This is the deck of a small battery-driven drawing machine for children, sent as a kit. Everything else is fixed to it. Positions are in mm from its middle, x lengthwise.

- Legs: 5 x 5, at (±80, ±45), each with a 2 mm screw from above.
- Platter bearing on top at x = -61.5: a 5.2 spigot passes down through the deck; 2 mm screws come up at x = -71.5 and -36.5.
- Gear motor on top: a turning 5.4 shaft passes through at x = 11.5; M2.5 bolts at (31.8, ±8.75); a hook 5.4 wide reaches 1 mm below the case from x = 40.7 to 44.7.
- Battery holder: M2 bolts at (28.5, 20.5) and (28.5, 36.5).
- Guide post: a 2 mm rod at x = 72.5. Its flange below is held by two 2 mm tapping screws at y = ±5.5, which bite in the deck and pull with up to 14 N each.
- Mass under 20 g; dry rooms; 20,000 a year.

The deck is a flat plate with holes, and light. Plywood 2 mm thick, 167 x 97 mm, weighs about 16 g; the same plate in ABS would weigh twice that. Laser cutting needs no tool and makes every hole in the same pass, so the axes keep their spacing.

The outline leaves 1 mm of wood beside the legs' outer faces along its straight edges, and its corners are rounded to 4 mm. There the wood runs out, and the legs' own corners, rounded to 0.4 mm, stand about 0.1 mm proud, which does no harm.

Hole sizes follow their jobs. The spigot's hole is 5.4, so it locates the bearing with 0.2 of play. The shaft turns in an 8 mm hole, 1.3 clear all round. Screws and bolts that only pass through get 2.4 (M2 and 2 mm) or 3.0 (M2.5). The flange's two screws must bite, so theirs are 1.5 pilots. They have only 2 mm of wood to hold in and must be tightened gently. A 13 mm square window with rounded corners clears the motor's hook, so the case lies flat.

CAD program (build123d, mm):

```python
"""Base."""

from build123d import *

PLY = 2
WOOD_PILOT = 1.5
CUT_RUN, CUT_CLEAR = 2.3, 2.4  # laser-cut holes for a rod and for a screw
PITCH = 5  # hole grid of the platter bearing, which places its two screws
BASE_L, BASE_W, BASE_R = 167, 97, 4
LEG_X, LEG_Y = 80, 45
WINDOW_X, WINDOW_W, WINDOW_R = 46, 13, 3  # clears the motor's lower strap hook
SHAFT_HOLE = 8
PLATTER_X, CRANK_X, POST_X = -61.5, 11.5, 72.5
HUB_PCD = 11
T_FIRST = -2 * PITCH
T_SCREWS = (T_FIRST, T_FIRST + 7 * PITCH)
SPIGOT_D = 5.2
SPIGOT_PLAY = 0.2
MOUNT_X, MOUNT_Y, MOUNT_D = 20.3, 8.75, 3
HOLDER_X, HOLDER_Y = 28.5, 28.5
HOLDER_SCREW_Y = 8
LEG_PLACES = [(x, y) for x in (-LEG_X, LEG_X) for y in (-LEG_Y, LEG_Y)]
FLANGE_SCREWS = [(POST_X, side * HUB_PCD / 2) for side in (-1, 1)]
T_STRIP_SCREWS = [(PLATTER_X + x, 0) for x in T_SCREWS]
MOTOR_BOLTS = [(CRANK_X + MOUNT_X, side * MOUNT_Y) for side in (-1, 1)]
HOLDER_BOLTS = [(HOLDER_X, HOLDER_Y + side * HOLDER_SCREW_Y) for side in (-1, 1)]

with BuildPart() as base:
    with BuildSketch():
        RectangleRounded(BASE_L, BASE_W, BASE_R)
        with Locations(*LEG_PLACES, *T_STRIP_SCREWS, *HOLDER_BOLTS):
            Circle(CUT_CLEAR / 2, mode=Mode.SUBTRACT)
        with Locations(*FLANGE_SCREWS):
            Circle(WOOD_PILOT / 2, mode=Mode.SUBTRACT)
        with Locations((POST_X, 0)):
            Circle(CUT_RUN / 2, mode=Mode.SUBTRACT)
        with Locations((PLATTER_X, 0)):
            Circle((SPIGOT_D + SPIGOT_PLAY) / 2, mode=Mode.SUBTRACT)
        with Locations(*MOTOR_BOLTS):
            Circle(MOUNT_D / 2, mode=Mode.SUBTRACT)
        with Locations((CRANK_X, 0)):
            Circle(SHAFT_HOLE / 2, mode=Mode.SUBTRACT)
        with Locations((WINDOW_X, 0)):
            RectangleRounded(WINDOW_W, WINDOW_W, WINDOW_R, mode=Mode.SUBTRACT)
    extrude(amount=PLY)

result = base.part
```
